- One sheet of the iron core that carries a servo motor's twelve tooth coils. The core is 140 long; 840,000 sheets a year.
- Round it: a housing bored 122, with the core glued in.
- Within it: a rotor 72 across with eight magnet poles of 2.5 mWb each, turning at up to 3,000 rpm, so the field changes at 200 Hz.
- Each coil has 21 turns of two 0.9 mm wires, laid by a needle through the slot mouth, between radii 40 and 51. Slots are lined 0.5 thick.
- Low iron loss matters, as the motor has no fan.

At 200 Hz eddy currents would heat thick iron, so I use 0.5 mm electrical steel, M400-50A. At 840,000 a year a progressive die is the natural way to make it.

The sheet is 121.88 across, which leaves 0.06 all round for glue. The bore is 74, for a 1 mm air gap. Teeth are 13 wide: even a whole pole's 2.5 mWb through one tooth gives 2.5 / (13 x 140 mm²) = 1.4 T. The ring behind the slots is 7.1 at its narrowest and carries half a pole at 1.26 T.

Two coil sides share a slot, which makes 84 wires or 53 mm² of copper. The slot has about 160 mm², so a third is filled and the needle has its lane. The mouth is 3 wide, enough to let the wires in. The slot floor has 1.2 mm corner radii.

The model, in build123d:

```python
"""Stator lamination."""

import math
from build123d import *

STATOR_D, STATOR_BORE, BOND_PLAY = 122, 74, 0.12
SHEET_T = 0.5
TEETH, TOOTH_W, SLOT_MOUTH, SLOT_FLOOR, SLOT_R, SHOE_TIP, SHOE_ROOT = 12, 13, 3, 53.5, 1.2, 38.2, 39.5
TOOTH_ANGLE = 360 / TEETH


def tan(degrees):
    return math.tan(math.radians(degrees))


def mirrored(points):
    """A half outline followed by its mirror image about the second axis."""
    return points + [(-p[0], *p[1:]) for p in reversed(points)]


def outline(points, plane=Plane.XY):
    """A sketch through points (u, v), or (u, v, corner radius)."""
    if sum(a[0] * b[1] - a[1] * b[0] for a, b in zip(points, points[1:] + points[:1])) < 0:
        points = points[::-1]
    with BuildSketch() as sketch:
        Polygon(*[p[:2] for p in points], align=None)
        for radius in sorted({p[2] for p in points if len(p) > 2}):
            spots = [Vector(*p[:2]) for p in points if p[2:] == (radius,)]
            fillet([v for v in sketch.vertices() if any((Vector(v) - s).length < 1e-6 for s in spots)], radius)
    return plane * sketch.sketch


def flank(radius):
    """Half the width of a slot at that distance from the axis."""
    return radius * tan(TOOTH_ANGLE / 2) - TOOTH_W / 2 / math.cos(math.radians(TOOTH_ANGLE / 2))


SLOT = mirrored([(SLOT_MOUTH / 2, STATOR_BORE / 2 - 2), (SLOT_MOUTH / 2, SHOE_TIP, 0.4), (flank(SHOE_ROOT), SHOE_ROOT, 0.4), (flank(SLOT_FLOOR), SLOT_FLOOR, SLOT_R)])

with BuildPart() as sheet:
    with BuildSketch():
        Circle((STATOR_D - BOND_PLAY) / 2)
        Circle(STATOR_BORE / 2, mode=Mode.SUBTRACT)
        with PolarLocations(0, TEETH, TOOTH_ANGLE / 2):
            add(outline(SLOT), mode=Mode.SUBTRACT)
    extrude(amount=SHEET_T)

result = sheet.part
```
